Cover for a toy robot's circuit board; 50,000 a year. Datum: the case's flat deck, x from its middle, y from its front face; the deck ends at y 49.

The board spans x ±30.6 and y 11.9 to 40.7, less its front left corner as far as x −11.6 and y 23.9. Its top is at 3.0 mm. Hold it down at three 1.9 mm pegs, 4.0 mm high, at (−8.4, 15), (24.6, 31.4) and (−27, 35.2). Two sockets, 5.9 mm wide and 7.8 mm high, face forward at y 22, x −26.6 and −19.4; fingers must reach their plugs. A 2 x 2 mm switch knob, 11.7 mm high, slides 2 mm along x about (8.4, 24.6). A lamp is at (12.4, 19.4).

A loose clear dome, 13.4 mm across, stands at (23.2, 19.4); hold down its 14.6 mm foot, whose top is at 7.9 mm. A battery contact reaches y 42.3.

Screw bosses for 2.2 mm tapping screws are at x ±36, y 25.4. A beam overhead ends at y 9.6; the cover must lift straight off. Expect drops.

One lid does three jobs: it clamps the board, holds the dome and leaves the plugs outside. It is moulded in ABS with 1.5 mm walls, parted at the rim, and every opening lies in the mould's draw.

The roof's underside is at 8.0 mm. That clears the sockets by 0.2 mm and the dome's foot by 0.1 mm. The dome passes a 13.6 mm hole, and its foot stays under the edge.

Three posts, 4.2 mm across, come down onto the board. Their 2.2 mm bores take the pegs.

The front left corner is left out as far as x −13.5 and y 22, so fingers reach the plugs. The window for both sockets is open at the rim, so the core forms it without a slide.

The cover starts at y 10, behind the overhead beam. Its rear wall stands 0.7 mm behind the contact, under a roof that slopes down to the rear. The switch slot is 5 x 3 mm. Two 1.5 mm ears with 2.5 mm holes take the screws.

CAD program (OpenSCAD, mm):

```openscad
// Controller cover. z = 0 is its rim, on top of the case. Its posts clamp the board, and its roof holds the dome down.

$fn = 96;
eps = 0.01;

PLAY = 0.2;  // the hole in the roof is this much wider than the dome
SIDES = [-1, 1];
CASE_WALL = 1.5;
COVER_SCREWS = [for (s = SIDES) [s * 36, 25.4]];
BOSS_D = 6.4;
SCREW_HOLE = 2.5;
EAR_T = 1.5;
// it lies behind the rear cross beam, and lifts off; its rear wall stands behind the plus contact
COVER_W = 65;
COVER_FROM = 10;
COVER_KNEE = 33.2;
COVER_TO = 44.5;
COVER_H = 9.5;
COVER_TAIL_H = 3.5;
PLUG_BAY = [-13.5, 22];  // the cover's front left corner is left out as far as this, for the motor plugs and the fingers
BOARD_T = 1;
BOARD_LIFT = 2;
BOARD_HOLES = [[-8.4, 15], [24.6, 31.4], [-27, 35.2]];
BOARD_HOLE_D = 2.2;
PAD_D = 4;
MOTOR_SOCKET_X = [-26.6, -19.4];
SOCKET_WINDOW = 14.8;
SWITCH_AT = [8.4, 24.6];
KNOB = [2, 2, 4];
SWITCH_TRAVEL = 2;
EYE_AT = [23.2, 19.4];
DOME_BORE = 11;
DOME_WALL = 1.2;
LAMP_AT = [12.4, 19.4];
LAMP_D = 2;

DRAFT = 1;
ROUND = 1;  // radius of the outer edges
slope = atan2(COVER_H - COVER_TAIL_H, COVER_TO - COVER_KNEE);
board_top = BOARD_LIFT + BOARD_T;

// [y, z] where the sloping roof meets the drafted rear wall
function tail(knee, to, top) =
    let (z = (top - (to - knee) * tan(slope)) / (1 - tan(slope) * tan(DRAFT)))
    [to - z * tan(DRAFT), z];

// distance from the wall's foot to the centre of its edge rounding, at height z
function round_inset(z) = z * tan(DRAFT) + ROUND / cos(DRAFT);

// The two screw ears, each joined to the side of a box of this width.
module ears(screws, width, diameter = BOSS_D) {
    for (p = screws) {
        inner = sign(p.x) * (width / 2 - 1);
        translate(p) circle(d = diameter);
        translate([(p.x + inner) / 2, p.y])
            square([abs(p.x - inner), diameter], center = true);
    }
}

module ball(r) {
    rotate_extrude()
        intersection() {
            circle(r);
            translate([0, -r]) square([r, 2 * r]);
        }
}

// A drafted box with a sloping tail and rounded edges, open-ended below z = 0.
module rounded_box(left, right, front) {
    low = -2;
    top = COVER_H - ROUND;
    spots = [
        [front + round_inset(low), low],
        [COVER_TO - round_inset(low), low],
        tail(COVER_KNEE - ROUND * tan(slope / 2), COVER_TO - ROUND / cos(DRAFT), top),
        [COVER_KNEE - ROUND * tan(slope / 2), top],
        [front + round_inset(top), top]
    ];
    hull()
        for (s = spots, x = [left + round_inset(s[1]), right - round_inset(s[1])])
            translate([x, s[0], s[1]]) ball(ROUND);
}

module cover_shell() {
    top = COVER_H - ROUND;
    intersection() {
        union() {
            rounded_box(PLUG_BAY.x, COVER_W / 2, COVER_FROM);
            rounded_box(-COVER_W / 2, COVER_W / 2, PLUG_BAY.y);
        }
        translate([-COVER_W, 0, 0]) cube([2 * COVER_W, 2 * COVER_TO, 2 * COVER_H]);
    }
    // the inner corner of the plug bay
    translate(PLUG_BAY)
        rotate_extrude(angle = 90)
            polygon(concat(
                [[0, 0], [2, 0], [2, COVER_H]],
                [for (a = [90 : 3.75 : 177])
                    [round_inset(top) + ROUND * cos(a), top + ROUND * sin(a)]],
                [[round_inset(top) - ROUND * cos(DRAFT), top + ROUND * sin(DRAFT)]]
            ));
}

// The cover's block with sharp edges, this far inside its skin.
module cover_block(inset) {
    knee = COVER_KNEE - inset * tan(slope / 2);
    from = COVER_FROM + inset;
    to = COVER_TO - inset;
    top = COVER_H - inset;
    w = COVER_W / 2 - inset;
    t = tan(DRAFT);
    difference() {
        intersection() {
            rotate([90, 0, 0])
                linear_extrude(4 * COVER_TO, center = true)
                    polygon([[-w - eps * t, -eps], [w + eps * t, -eps],
                             [w - top * t, top], [-w + top * t, top]]);
            rotate([90, 0, 90])
                linear_extrude(2 * COVER_W, center = true)
                    polygon([[from - eps * t, -eps], [to + eps * t, -eps],
                             tail(knee, to, top), [knee, top], [from + top * t, top]]);
        }
        hull()
            for (x = [-COVER_W, PLUG_BAY.x + inset], y = [-COVER_TO, PLUG_BAY.y + inset])
                translate([x, y, -2 * eps])
                    cylinder(h = top + 3 * eps, r1 = 0, r2 = (top + 3 * eps) * t);
    }
}

// Both motor sockets look forward through the cover's wall.
module socket_window() {
    h = COVER_H - CASE_WALL;
    w = SOCKET_WINDOW / 2;
    translate([(MOTOR_SOCKET_X[0] + MOTOR_SOCKET_X[1]) / 2, PLUG_BAY.y + CASE_WALL / 2, 0])
        rotate([90, 0, 0])
            linear_extrude(3 * CASE_WALL, center = true)
                polygon([[-w - eps * tan(4), -eps], [w + eps * tan(4), -eps],
                         [w - h * tan(4), h], [-w + h * tan(4), h]]);
}

module posts() {
    intersection() {
        for (p = BOARD_HOLES)
            translate([p.x, p.y, board_top])
                cylinder(h = COVER_H, r1 = PAD_D / 2 + 0.1,
                         r2 = PAD_D / 2 + 0.1 + COVER_H * tan(DRAFT));
        cover_block(CASE_WALL / 2);
    }
}

difference() {
    union() {
        difference() {
            union() {
                cover_shell();
                linear_extrude(EAR_T) ears(COVER_SCREWS, COVER_W);
            }
            cover_block(CASE_WALL);
        }
        posts();
    }
    for (p = BOARD_HOLES)
        translate([p.x, p.y, board_top - eps])
            cylinder(h = 2.5 + eps, d = BOARD_HOLE_D);
    for (p = COVER_SCREWS)
        translate([p.x, p.y, -eps])
            cylinder(h = EAR_T + 2 * eps, d = SCREW_HOLE);
    socket_window();
    translate([0, 0, COVER_H - CASE_WALL - eps])
        linear_extrude(CASE_WALL + 2 * eps) {
            translate(SWITCH_AT)
                square([KNOB[0] + SWITCH_TRAVEL + 1, KNOB[1] + 1], center = true);
            translate(EYE_AT) circle(DOME_BORE / 2 + DOME_WALL + PLAY / 2);
            translate(LAMP_AT) circle(d = LAMP_D);
        }
}
```
